- Carries the flight controller of a six-rotor drone above its power board. Owners fit different controllers, up to 90 long, 60 wide and 30 mm high, 0.2 kg, held by straps or tape.
- Datum: centre of the support plane; y runs fore and aft.
- Supports: four rubber dampers, 8 mm across, with M3 threads facing up, at (±46.8, ±27).
- Room: cables pass at the front and rear, so stay within y ±59. The cover's sides leave x ±90.
- Live parts at 50 V lie 20 mm below.
- Landing shock: 10 g.
- Dry, inside a sealed shell.
- 2,000 a year.

At 10 g the controller weighs 0.2 × 98 = 20 N, or 5 N on each damper, so strength is no issue. What matters is insulation above a live board, and freedom in mounting. A flat 2 mm plate of phenolic laminate gives both, and routing from sheet needs no tool of its own.

The plate is 104 × 110 mm, which covers all four dampers and stays 4 mm clear of the cables at each end. Four 3.4 mm holes take the M3 screws.

Six slots, 20 × 4 mm, lie in two rows at x ±35. They leave 66 mm between them for a 60 mm controller, and three pairs along the length let the straps suit shorter ones. The corners have a 12 mm radius, so they don't catch wires.

CAD program (CadQuery, mm):

```python
"""Avionics plate. Carries the buyer's flight controller, with slots for straps."""

from math import radians, tan
import cadquery as cq

M3_CLEAR = 3.4
RIB_OFF = 27
ARMS = 6
DECK, DECK_T, DECK_CORNER, DECK_SLOT, DECK_SLOT_X, DECK_SLOT_Y = (104, 110), 2, 12, (20, 4), 35, (-38, 0, 38)
CORNERS = [(1, -1), (1, 1), (-1, 1), (-1, -1)]


def slope(degrees):
    return tan(radians(degrees))


POSTS = [(sx * RIB_OFF / slope(180 / ARMS), sy * RIB_OFF) for sx, sy in CORNERS]  # the dampers; they stand above crossings of the body's ribs, hence the formula
DECK_SLOTS = [(side * DECK_SLOT_X, y) for side in (1, -1) for y in DECK_SLOT_Y]

result = (
    cq.Workplane("XY")
    .box(*DECK, DECK_T, centered=(True, True, False))
    .edges("|Z")
    .fillet(DECK_CORNER)
    .faces(">Z")
    .workplane(origin=(0, 0, DECK_T))
    .pushPoints(DECK_SLOTS)
    .slot2D(*DECK_SLOT, angle=90)
    .cutThruAll()
    .faces(">Z")
    .workplane(origin=(0, 0, DECK_T))
    .pushPoints(POSTS)
    .hole(M3_CLEAR)
)
```
